We need the part that closes a small servo's gear chamber and carries the servo in the model. Z is from the servo's underside, y from its middle.

The middle case meets it at z 24.5 with a lip, 18.5×39.2 mm and 0.8 high. Four 2 mm screws rise to z 31.7 at x ±7.6, y ±17.9. The lip leaves a 4.8 mm square free round each. The mounting plate lies below; its screws stand at 49×10 mm in rubber grommets that need 4.5 mm holes.

A 10×3 mm ball bearing starts at z 34, y 10.15, round the 6 mm output shaft; the horn needs the space above z 38.5. Pins of 1.5 mm end at z 35.6: y −1.05 with 75 N, y −10.55 with 35 N. Gears reach z 33.75, but the one at y −1.05 has a 5.8 mm hollow down to 32.55. The output's lug (2.4 wide, 6.8 long, z 30.3 to 33.3) must stop at ±95° with 100 N. The rod pulls 59 N at z 41.5. A label, 15.9×10.8 mm and 0.1 thick, lies flush in the roof. Yearly need: 100,000.

Bearing, pins and mounting tabs belong in one stiff piece. It is moulded in glass-filled nylon, and one core forms the bearing pocket and both pin sockets, which keeps them in line.

The tabs are 2.5 mm thick with their undersides at z 26.3. The rod's moment is 59 N x 15.2 mm = 900 N mm. Across screws 10 mm apart that is 45 N each, or about 21 MPa at the tab's root.

The bearing sits on six ribs, 0.04 mm tight, which crush and take up the mould's tolerance as long as the pocket is no more than 0.04 mm oversize. Its core must be ground to hold that. The more heavily loaded pin gets a boss that reaches into its gear's hollow, so its socket takes in 2.9 mm of pin; the other takes in 1.7 mm. Less the socket's lead-in and the pin's chamfer, they hold 2.45 and 1.25 mm.

Two stops, 2.2 mm thick, begin 5 mm from the output's axis and meet the lug over its last 1.8 mm. The screws reach 7.2 mm into 1.7 mm pilots and form their own threads. The side walls are 1.1 mm thick, and the roof carries a flat platform with a shallow recess for a label.

CAD program (FreeCAD, mm):

```python
"""Top case."""

import FreeCAD as App
import Part
from FreeCAD import Vector
from math import cos, degrees, radians, sin, tan

CASE_L, CASE_W, CASE_H = 40.7, 20.0, 37.0
CORNER_R, BLEND_R, EDGE_R = 0.8, 0.25, 0.15
DRAFT, DEEP_DRAFT, TOP_DRAFT = 1.0, 0.5, 2.0
SEAM_Z = 24.5
TOP_WALL = 1.1
ROOF_WALL = 1.2
LIP_H = 0.8
SKIRT_T = 0.7
LEAD_IN = 0.3
ROOF_Z, ROOF_Y, ROOF_FALL, ROOF_R = 36.5, -2.5, 9.5, 20.0  # flat as far as ROOF_Y, then a ramp down to the -Y end
BACK_Z, BACK_LEAN = 31.5, 15.0  # the wall at the +Y end leans in from here
PLATE_W, PLATE_Y = 17.8, 18.9  # raised plate round the output
WAVE = ((7.4, -0.35), (4.1, 0.95), (1.1, -0.1), (0, -0.45))  # half of its front edge: foot, crest, trough
GROOVE = 0.8
PLATFORM_Z, PLATFORM_W, CREASE_Y = 36.7, 17.4, -14.0  # label platform
NOSE = ((33.5, 17.9, -17.6, -19.0), (35.2, 17.6, -16.1, -17.1), (PLATFORM_Z, PLATFORM_W, CREASE_Y, CREASE_Y - 0.1))  # z, width, y of corners and tip
NOSE_Z = NOSE[0][0]
BOSS_Z, BOSS_FOOT_D, BOSS_TOP_D, BOSS_STEP, BOSS_HOLE_D = 37.9, 12.4, 10.8, 0.15, 6.3
TAB_Z, TAB_T, TAB_W, TAB_SPAN, TAB_R = 26.3, 2.5, 17.4, 55.2, 0.8
MOUNT_L, MOUNT_W, MOUNT_D, MOUNT_SLOT = 49.0, 10.0, 4.5, 2.4
TAB_RIB_W, TAB_RIB_L, TAB_RIB_ROOT, TAB_RIB_TIP = 1.8, 3.6, 1.1, 0.5
SCREW_X = 7.6
SCREW_Y = 17.9
PILOT_D = 1.7
POST_R = 2.1
FRONT_PILOT_Z, BACK_PILOT_Z = 32.6, 34.2
INSIDE_R = 0.4
STAGE_2_CENTRES, STAGE_4_CENTRES = 9.5, 11.2
FACE_1, FACE_2, FACE_3, FACE_4 = 1.0, 1.5, 3.25, 4.7
WHEEL_GAP = 0.25
SHUT_IN_PLAY = 0.15
OUT_Y = 10.15
MID_Y = OUT_Y - STAGE_4_CENTRES
SECOND_Y = MID_Y - STAGE_2_CENTRES
BOARD_Z = 2.5
BOARD_T = 0.8
MOTOR_L = 18.0
DECK_T = 1.0
BOARD_TOP = BOARD_Z + BOARD_T
DECK_Z = BOARD_TOP + MOTOR_L
DECK_TOP = DECK_Z + DECK_T
GEAR_1_Z = DECK_TOP + WHEEL_GAP
GEAR_2_Z = GEAR_1_Z + FACE_1 + WHEEL_GAP
OUT_Z = GEAR_2_Z + FACE_2 + WHEEL_GAP  # underside of the output gear and of the gear at MID_Y
WHEEL_3_Z = OUT_Z + FACE_4 + WHEEL_GAP
HUB_TOP = WHEEL_3_Z + FACE_3
BEARING_Z = HUB_TOP + WHEEL_GAP
PIN_D = 1.5
PIN_TOP = 35.6
PIN_BOSS_D = 3.6
BEARING_D = 10.0
BEARING_W = 3.0
BEARING_RING = 0.6
CRUSH_RIBS, CRUSH_W, CRUSH, CRUSH_RELIEF = 6, 0.5, 0.04, 0.12  # ribs that take up the tolerance of press fits
DISH_DEPTH = 1.2
LUG_W = 2.4
STOP_T = 2.2
TRAVEL = 95.0
LABEL_T, LABEL_MARGIN = 0.1, 0.2  # the top label lies flush in a recess
TOP_LABEL_W, TOP_LABEL_L, TOP_LABEL_R, TOP_LABEL_Y = 15.9, 10.8, 0.9, -7.8
UP = Vector(0, 0, 1)
SCREW_PLACES = [(i * SCREW_X, j * SCREW_Y) for j in (-1, 1) for i in (-1, 1)]


def slope(angle):
    return tan(radians(angle))


def linked(arcs):
    """The closed wire of arcs joined by straight lines."""
    edges = []
    for k, arc in enumerate(arcs):
        following = arcs[(k + 1) % len(arcs)]
        edges += [arc, Part.makeLine(arc.Vertexes[1].Point, following.Vertexes[0].Point)]
    return Part.Wire(edges)


def rectangle(x_min, x_max, y_min, y_max, z):
    corners = [(x_min, y_min), (x_max, y_min), (x_max, y_max), (x_min, y_max), (x_min, y_min)]
    return Part.makePolygon([Vector(x, y, z) for x, y in corners])


def rounded_rectangle(width, length, radius, z, y=0.0):
    arcs = []
    for k, (i, j) in enumerate(((1, 1), (-1, 1), (-1, -1), (1, -1))):
        centre = Vector(i * (width / 2 - radius), y + j * (length / 2 - radius), z)
        arcs.append(Part.makeCircle(radius, centre, UP, 90 * k, 90 * k + 90))
    return linked(arcs)


def footprint(z, inset=0.0):
    """The case's plan at height z, drawn in by inset on every side."""
    return rounded_rectangle(CASE_W - 2 * inset, CASE_L - 2 * inset, max(CORNER_R - inset, 0.4), z)


def joint_plan(z, inset):
    """The plan of a lip or its rebate, which stops at the four screw posts."""
    posts = [Part.makePlane(2 * POST_R, 2 * POST_R, Vector(x - POST_R, y - POST_R, z)) for x, y in SCREW_PLACES]
    return Part.Face(footprint(z, inset)).cut(posts)


def side_polygon(*points):
    """A closed outline in the YZ plane, from (y, z) points."""
    return Part.makePolygon([Vector(0, y, z) for y, z in points + points[:1]])


def across(wire, half_width):
    """The solid of a side view, reaching half_width each way from the middle."""
    return Part.Face(wire).translated(Vector(-half_width, 0, 0)).extrude(Vector(2 * half_width, 0, 0))


def roof_profile(inset=0.0):
    """The top case from the side: leaning back wall at +Y, flat roof, ramp down to the -Y end."""
    top, reach, knee = ROOF_Z - inset, CASE_L / 2 + 2, ROOF_Y + inset * slope(ROOF_FALL / 2)
    back = CASE_L / 2 - inset / cos(radians(BACK_LEAN))
    r = ROOF_R - inset

    def bend(angle):
        return Vector(0, knee + r * slope(ROOF_FALL / 2) - r * sin(radians(angle)), top - r + r * cos(radians(angle)))

    outline = Part.makePolygon([
        bend(ROOF_FALL),
        Vector(0, -reach, top - (reach + knee) * slope(ROOF_FALL)),
        Vector(0, -reach, DECK_Z),
        Vector(0, back + (BACK_Z - DECK_Z) * slope(BACK_LEAN), DECK_Z),
        Vector(0, back - (top - BACK_Z) * slope(BACK_LEAN), top),
        bend(0),
    ])
    return Part.Wire(outline.Edges + [Part.Arc(bend(0), bend(ROOF_FALL / 2), bend(ROOF_FALL)).toShape()])


def roof_edges(solid):
    """The edges round the faces that look up."""
    edges = []
    for face in solid.Faces:
        u_min, u_max, v_min, v_max = face.ParameterRange
        normal = face.normalAt((u_min + u_max) / 2, (v_min + v_max) / 2)
        if face.CenterOfMass.z > BACK_Z and abs(normal.z) > 0.9:
            edges += [e for e in face.Edges if abs(e.CenterOfMass.x) > 1 or abs(e.CenterOfMass.y) > CASE_L / 4]
    return edges


def wave_plan(z, width, back_y, shift=0.0):
    """The plan between the wave, moved along the case by shift, and a straight edge at back_y."""
    right = [Vector(x, y + shift, z) for x, y in WAVE]
    left = [Vector(-x, y + shift, z) for x, y in WAVE]
    foot, crest, trough, dip = right
    outline = Part.makePolygon([
        left[0],
        Vector(-width / 2, foot.y, z),
        Vector(-width / 2, back_y, z),
        Vector(width / 2, back_y, z),
        Vector(width / 2, foot.y, z),
        foot,
    ])
    arcs = [(foot, crest, trough), (trough, dip, left[2]), (left[2], left[1], left[0])]
    return Part.Face(Part.Wire(outline.Edges + [Part.Arc(*points).toShape() for points in arcs]))


def platform_plan(z, width, side_y, tip_y):
    """A section of the label platform, with its rounded nose."""
    left, right = Vector(-width / 2, side_y, z), Vector(width / 2, side_y, z)
    sides = Part.makePolygon([left, Vector(-width / 2, 2, z), Vector(width / 2, 2, z), right])
    return Part.Wire(sides.Edges + [Part.Arc(right, Vector(0, tip_y, z), left).toShape()])


def turned(*points):
    """Half a section through the Z axis, as (radius, height) points."""
    return Part.Face(Part.makePolygon([Vector(r, 0, z) for r, z in points + points[:1]]))


def bore(diameter, mouth, end, lead_in=LEAD_IN):
    """Half the section of a hole from its chamfered mouth to its end."""
    r = diameter / 2
    return turned((0, mouth), (r + lead_in, mouth), (r, mouth + lead_in), (r, end), (0, end))


def ribbed_seat(z, rib_d, relief_d):
    """The plan of a round seat that touches only on narrow crush ribs, one of them toward +Y."""
    step, half_rib = 360 / CRUSH_RIBS, degrees(CRUSH_W / rib_d)

    def polar(diameter, angle):
        return Vector(-diameter / 2 * sin(radians(angle)), diameter / 2 * cos(radians(angle)), z)

    edges = []
    for k in range(CRUSH_RIBS):
        edges.append(Part.Arc(*[polar(rib_d, k * step + side * half_rib) for side in (-1, 0, 1)]).toShape())
        edges.append(Part.Arc(polar(rib_d, k * step + half_rib), polar(relief_d, (k + 0.5) * step), polar(rib_d, (k + 1) * step - half_rib)).toShape())
    return Part.Face(Part.Wire(edges))


def about(y, section, x=0.0):
    """The solid of a half section, on the upright axis at x, y."""
    return section.revolve(Vector(0, 0, 0), UP, 360).translated(Vector(x, y, 0))


def top_case_room():
    """The gear chamber with its bearing pocket, pin sockets, stops and screw pilots."""
    x, y = CASE_W / 2 - TOP_WALL, CASE_L / 2 - TOP_WALL
    inset = (ROOF_Z - SEAM_Z) * slope(1.5 * DRAFT)
    room = Part.makeLoft([rectangle(-x, x, -y, y, SEAM_Z), rectangle(inset - x, x - inset, inset - y, y - inset, ROOF_Z)], True, True)
    room = room.common(across(roof_profile(ROOF_WALL), CASE_W)).removeSplitter()
    room = room.makeFillet(INSIDE_R, roof_edges(room))

    # coring under the label platform and its nose
    ceiling = ROOF_Z - ROOF_WALL
    coring = side_polygon((CREASE_Y - 3.2, ceiling - 2.6), (0, ceiling - 2.6), (0, ceiling), (CREASE_Y + 0.2, ceiling))
    room = room.fuse(across(coring, PLATFORM_W / 2 - ROOF_WALL)).removeSplitter()
    rebate = joint_plan(SEAM_Z, SKIRT_T).extrude(Vector(0, 0, LIP_H + 0.1))  # rebate for the middle case's lip
    room = room.fuse(rebate).removeSplitter()

    height = ROOF_Z - SEAM_Z
    posts = [Part.makeCone(POST_R, POST_R + height * slope(DRAFT), height, Vector(x, y, SEAM_Z)) for x, y in SCREW_PLACES]
    room = room.cut(posts).removeSplitter()
    room = room.cut(Part.makeCylinder(BOSS_FOOT_D / 2, BEARING_W, Vector(0, OUT_Y, BEARING_Z))).removeSplitter()
    pin_bosses = [(0, MID_Y, HUB_TOP - DISH_DEPTH + SHUT_IN_PLAY), (0, SECOND_Y, HUB_TOP + SHUT_IN_PLAY)]
    room = room.cut([Part.makeCone(PIN_BOSS_D / 2 - 0.1, PIN_BOSS_D / 2 + 0.2, BEARING_W, Vector(*place)) for place in pin_bosses]).removeSplitter()

    stops = []  # two stops for the output gear's lug
    grow = (ROOF_Z - WHEEL_3_Z) * slope(DEEP_DRAFT)
    for side in (-1, 1):
        x, y = -side * (LUG_W + STOP_T) / 2, BEARING_D / 2
        stop = Part.makeLoft([
            rectangle(x - STOP_T / 2 - g, x + STOP_T / 2 + g, y - g, y + CASE_W / 2 + g, z)
            for z, g in ((WHEEL_3_Z, 0), (ROOF_Z, grow))
        ], True, True)
        stop.rotate(Vector(0, 0, 0), UP, side * TRAVEL)
        stop.translate(Vector(0, OUT_Y, 0))
        stops.append(stop)
    room = room.cut(stops).removeSplitter()

    seat_z = BEARING_Z + BEARING_W
    seat = ribbed_seat(BEARING_Z, BEARING_D - CRUSH, BEARING_D + CRUSH_RELIEF).translated(Vector(0, OUT_Y, 0))
    room = room.fuse(seat.extrude(Vector(0, 0, BEARING_W))).removeSplitter()
    room = room.fuse(Part.makeCone(BEARING_D / 2 + LEAD_IN, BEARING_D / 2 - LEAD_IN, 2 * LEAD_IN, Vector(0, OUT_Y, BEARING_Z))).removeSplitter()
    holes = [
        Part.makeCylinder(BEARING_D / 2 - BEARING_RING, 0.15, Vector(0, OUT_Y, seat_z)),  # relief for the inner ring
        Part.makeCylinder(BOSS_HOLE_D / 2, BOSS_Z - seat_z, Vector(0, OUT_Y, seat_z)),
    ]
    for _, y, mouth_z in pin_bosses:
        holes.append(about(y, bore(PIN_D, mouth_z, PIN_TOP + SHUT_IN_PLAY)))
    for x, y in SCREW_PLACES:
        tip_z = BACK_PILOT_Z if y > 0 else FRONT_PILOT_Z
        tip_r = PILOT_D / 2 - (tip_z - SEAM_Z) * slope(DEEP_DRAFT)
        holes.append(about(y, turned((0, SEAM_Z), (PILOT_D / 2 + LEAD_IN, SEAM_Z), (PILOT_D / 2, SEAM_Z + LEAD_IN), (tip_r, tip_z), (0, tip_z)), x))
    return room.fuse(holes).removeSplitter()


room, tab_top = top_case_room(), TAB_Z + TAB_T

platform = Part.makeLoft([platform_plan(*section) for section in NOSE], True, False, False, 8)
platform = platform.makeFillet(BLEND_R, [
    e for e in platform.Edges
    if abs(e.CenterOfMass.x) > PLATFORM_W / 2 - 0.1 and e.CenterOfMass.z > NOSE_Z + 0.1 and e.CenterOfMass.y < 0
])
platform = platform.cut(wave_plan(NOSE_Z, CASE_W, PLATE_Y, -GROOVE).extrude(Vector(0, 0, CASE_H - NOSE_Z))).removeSplitter()

plate = wave_plan(ROOF_Z, PLATE_W, PLATE_Y).extrude(Vector(0, 0, CASE_H - ROOF_Z))
plate = plate.makeFillet(2 * BLEND_R, [e for e in plate.Edges if e.BoundBox.ZLength > 0.1 and abs(e.CenterOfMass.x) > PLATE_W / 2 - 0.1])
plate = plate.makeChamfer(BOSS_STEP, [e for e in plate.Edges if e.CenterOfMass.z > CASE_H - 0.01])

slots = []
for rise in (0, TAB_RIB_ROOT + 1):
    r, end_y = TAB_RIB_W / 2 - rise * slope(3), CASE_L / 2 + TAB_RIB_L - TAB_RIB_W / 2
    slots.append(linked([
        Part.makeCircle(r, Vector(0, end_y, tab_top + rise), UP, 0, 180),
        Part.makeCircle(r, Vector(0, -end_y, tab_top + rise), UP, 180, 360),
    ]))
tab_rib = Part.makeLoft(slots, True, True)
tip_y, root_y = CASE_L / 2 + TAB_RIB_L + 0.1, CASE_L / 2 - 0.5
rib_side = side_polygon((-tip_y, tab_top), (tip_y, tab_top), (tip_y, tab_top + TAB_RIB_TIP), (root_y, tab_top + TAB_RIB_ROOT),
                        (-root_y, tab_top + TAB_RIB_ROOT), (-tip_y, tab_top + TAB_RIB_TIP))
tab_rib = tab_rib.common(across(rib_side, TAB_RIB_W)).removeSplitter()
tab_rib = tab_rib.makeFillet(EDGE_R, [
    e for e in tab_rib.Edges
    if e.BoundBox.ZMin > tab_top + 0.1 and (abs(e.CenterOfMass.x) > 0.1 or abs(e.CenterOfMass.y) > CASE_L / 2)
])

inset = TAB_T * slope(DRAFT)
tabs = Part.makeLoft([
    rounded_rectangle(TAB_W, TAB_SPAN, TAB_R, TAB_Z),
    rounded_rectangle(TAB_W - 2 * inset, TAB_SPAN - 2 * inset, TAB_R - inset, tab_top),
], True, True)
mounts = []
for i in (-1, 1):
    for j in (-1, 1):
        x, y = i * MOUNT_W / 2, j * MOUNT_L / 2
        hole = Part.makeCone(MOUNT_D / 2, MOUNT_D / 2 + inset, TAB_T, Vector(x, y, TAB_Z))
        hole.rotate(Vector(x, y, 0), UP, j * 90)
        half = MOUNT_SLOT / 2
        slot = Part.Face(Part.makePolygon([
            Vector(x - half, y, TAB_Z),
            Vector(x + half, y, TAB_Z),
            Vector(x + half + inset, y, tab_top),
            Vector(x - half - inset, y, tab_top),
            Vector(x - half, y, TAB_Z),
        ]))
        mounts += [hole, slot.extrude(Vector(0, j * (TAB_SPAN - MOUNT_L), 0))]
tabs = tabs.cut(mounts).removeSplitter()
tabs = tabs.makeFillet(EDGE_R, [e for e in tabs.Edges if e.CenterOfMass.z > tab_top - 0.01])
# blends each tab into its end wall
wall_y = CASE_L / 2 - (TAB_T + 2 * BLEND_R) * slope(TOP_DRAFT)
blend_y, blend_z = wall_y + BLEND_R, tab_top + BLEND_R
middle = BLEND_R * cos(radians(45))
blend = Part.Wire([
    Part.makeLine(Vector(0, -blend_y, tab_top), Vector(0, blend_y, tab_top)),
    Part.Arc(Vector(0, blend_y, tab_top), Vector(0, blend_y - middle, blend_z - middle), Vector(0, wall_y, blend_z)).toShape(),
    Part.makeLine(Vector(0, wall_y, blend_z), Vector(0, -wall_y, blend_z)),
    Part.Arc(Vector(0, -wall_y, blend_z), Vector(0, middle - blend_y, blend_z - middle), Vector(0, -blend_y, tab_top)).toShape(),
])
tabs = tabs.fuse(across(blend, TAB_W / 2 - 2 * EDGE_R)).removeSplitter()

case = Part.makeLoft([footprint(TAB_Z), footprint(CASE_H, (CASE_H - TAB_Z) * slope(TOP_DRAFT))], True, True)
case = case.common(across(roof_profile(), CASE_W)).removeSplitter()
case = case.makeFillet(BLEND_R, roof_edges(case))
case = case.fuse(Part.Face(footprint(SEAM_Z)).extrude(Vector(0, 0, TAB_Z - SEAM_Z))).removeSplitter()
case = case.fuse([platform, plate]).removeSplitter()
step_z = BOSS_Z - BOSS_STEP
boss = about(OUT_Y, turned((0, CASE_H), (BOSS_FOOT_D / 2, CASE_H), (BOSS_TOP_D / 2, step_z), (BOSS_TOP_D / 2 - 2 * BOSS_STEP, step_z),
                           (BOSS_TOP_D / 2 - 2.5 * BOSS_STEP, BOSS_Z), (0, BOSS_Z)))
case = case.fuse(boss).removeSplitter()
label = rounded_rectangle(TOP_LABEL_W + 2 * LABEL_MARGIN, TOP_LABEL_L + 2 * LABEL_MARGIN, TOP_LABEL_R + LABEL_MARGIN, PLATFORM_Z, TOP_LABEL_Y)
case = case.cut(Part.Face(label).extrude(Vector(0, 0, -LABEL_T))).removeSplitter()
case = case.fuse(tabs).removeSplitter()
case = case.fuse(tab_rib).removeSplitter()
case = case.cut(room).removeSplitter()

result = case
Part.show(result)
```
